To pull a server power module out of its bay, a technician swings out a handle and pulls with up to 80 N; folded, it hangs in front of the case. Its pivot axis lies 8.5 mm before the front plate and 21 above the case's underside, between two ears 74 apart inside, rounded to 6 mm about the axis, with a wave spring washer, 0.2 thick and squeezed to a height of 0.4, on each side and an M3 shouldered screw through each ear. The case is 76 wide, and a mains plug whose edge comes to 33.6 from mid-width must pass the folded handle. It has to swing at least 90° from hanging and stop before 100°, short of a release tab above; 60,000 a year are needed, for indoor use.

A bent strip of S355, 2 × 9 mm, makes grip and legs in one piece. With 80 N in the middle and the ends taken as free to turn, the grip sees (80 × 74 / 4) / 6 = 247 MPa, below the steel's 355.

At the pivots the legs measure 73.2 mm over their outer faces, which leaves 0.4 mm a side for the washers. Their inner faces are 34.6 mm from the middle, 1 mm clear of the plug. Below the ears the legs step out to the case's full 76 mm.

One leg carries a heel that reaches 8.2 mm above the axis and meets the front plate at 95°. Folded, the grip itself stops on the plate.

The strip is blanked and bent in a progressive die with 3 mm inside radii. Both M3 holes are drilled and tapped afterwards in one jig, so bending errors cannot put them out of line. Tumbling takes off the burrs, and zinc plating protects the cut edges.

CAD program (OpenSCAD, mm):

```openscad
// Handle. About its pivot, folded down.

$fn = 96;

WIDTH = 76;
LENGTH = 336;
T = 1;  // sheet
OUT = WIDTH / 2;
IN = OUT - T;
PIVOT_Y = LENGTH + 8.5;
PIVOT_Z = 21;
EAR_R = 6;
HANDLE_T = 2;
HANDLE_R = 3;
HANDLE_W = 9;
HANDLE_LOW = 0.5;
HANDLE_RANGE = [-11.5, 95];  // folded, the grip meets the panel; swung out, a heel on the leg at +x does
HEEL_R = 1;
HEEL = HEEL_R + (PIVOT_Y - LENGTH - HEEL_R + (HANDLE_W / 2 - HEEL_R) * cos(HANDLE_RANGE[1])) / sin(HANDLE_RANGE[1]);
WAVE = 0.4;  // a wave washer is squeezed from 0.7 to this
LEG_X = IN - WAVE;

grip = OUT - HANDLE_T / 2;
leg = LEG_X - HANDLE_T / 2;
low = HANDLE_LOW + HANDLE_T / 2 - PIVOT_Z;
half = [[leg, 2 * HANDLE_W], [leg, -EAR_R - 1.2], [grip, -EAR_R - 5.6], [grip, low]];

// the middle line of the bent strip, closed above the legs, moved out by d
module middle(d) {
    r = HANDLE_R + HANDLE_T / 2;
    points = concat(half, [for (i = [len(half) - 1 : -1 : 0]) [-half[i][0], half[i][1]]]);
    offset(r = d - r) offset(r = 2 * r) offset(delta = -r) polygon(points);
}

module strip() {
    rotate([90, 0, 0])
        linear_extrude(2 * HANDLE_W, center = true)
            difference() {
                middle(HANDLE_T / 2);
                middle(-HANDLE_T / 2);
            }
}

// seen from the side: straight, with round ends about the pivot
module side() {
    rotate([90, 0, 90])
        linear_extrude(2 * WIDTH, center = true)
            hull() {
                circle(d = HANDLE_W);
                translate([-HANDLE_W / 2, -PIVOT_Z]) square([HANDLE_W, PIVOT_Z]);
            }
}

// the heel, on the leg at +x only
module heel() {
    r = 1.5;
    slope = atan2(HEEL, 3.5);
    rotate([90, 0, 90])
        linear_extrude(WIDTH)
            hull() {
                polygon([[HANDLE_W / 2, 0], [HANDLE_W / 2, HEEL - HEEL_R], [-3, 0]]);
                translate([HANDLE_W / 2 - HEEL_R, HEEL - HEEL_R]) circle(HEEL_R);
                translate([0.5 + r * tan(slope / 2), HEEL - r]) circle(r);
            }
}

module pivot() {
    rotate([0, 90, 0]) cylinder(r = 1.5, h = 2 * WIDTH, center = true);  // M3
}

difference() {
    intersection() {
        strip();
        union() {
            side();
            heel();
        }
    }
    pivot();
}
```
